- A pool cleaner's bag fills from below while its pump runs. This piece must stop settled debris from falling back out when the pump stops.
- Positions are in the bag's middle plane: forward of the inlet's axis, and height over the pool floor.
- The rising stream needs the space from 38 ahead to about 30 behind the axis. The storage pocket lies behind that, to −150.
- The pocket's floor is a curved binding, 11 wide and 1 thick, whose lower edge passes (−74, 333) and (−40, 319).
- The bag's top is at 590, and leaves must pass over into the pocket.
- The two mesh side panels can be sewn to either face.
- Permanently wet; 100,000 a year.

A flap valve would catch on twigs. A fixed wall inside the bag has nothing to jam, and sewing both panels to one upright tape makes it.

The tape's front edge stands about 31 mm behind the inlet's axis and its rear edge 11 mm further back, on the border between stream and pocket. Eleven millimetres give room for the stitching.

It rises to 438 mm. That makes a pocket roughly 100 mm deep behind it, and leaves about 150 mm open above for leaves to turn over the end. A taller tape would hold more but narrow that passage. Debris heaped above 438 mm can still fall back.

The foot is trimmed to the floor binding's curve, so the two butt without a double layer. It is die-cut from 1 mm polyester tape cloth.

The part in CadQuery (millimetres):

```python
"""Throat tape."""

import cadquery as cq

BINDING_T = 1
BINDING_W = 11
BAG_BOTTOM = [(-147, 346), (-126, 346), (-104, 342), (-74, 333), (-40, 319)]
BAG_THROAT = [(-31, 329), (-30, 380), (-31, 438)]  # the seam that parts the chimney from the pocket behind it


def tape(points, width, z=-BINDING_T / 2):
    """A tape whose outer edge runs through the points, with the bag on its left."""
    edge = cq.Edge.makeSpline([cq.Vector(x, y, 0) for x, y in points])
    inner = []
    for k in range(25):
        p, t = edge.positionAt(k / 24), edge.tangentAt(k / 24)
        inner.append((p.x - t.y * width, p.y + t.x * width))
    return (
        cq.Workplane("XY", origin=(0, 0, z))
        .spline(points)
        .lineTo(*inner[-1])
        .spline(inner[-2::-1], includeCurrent=True)
        .close()
        .extrude(BINDING_T)
    )


def make_bottom_binding():
    return tape(BAG_BOTTOM, BINDING_W)


def make_throat_tape():
    """Both panels are stitched to it: dirt goes up the chimney and over its end, and what settles below that end cannot fall back when the pump stops."""
    return tape(BAG_THROAT, BINDING_W).cut(make_bottom_binding())


result = make_throat_tape()
```
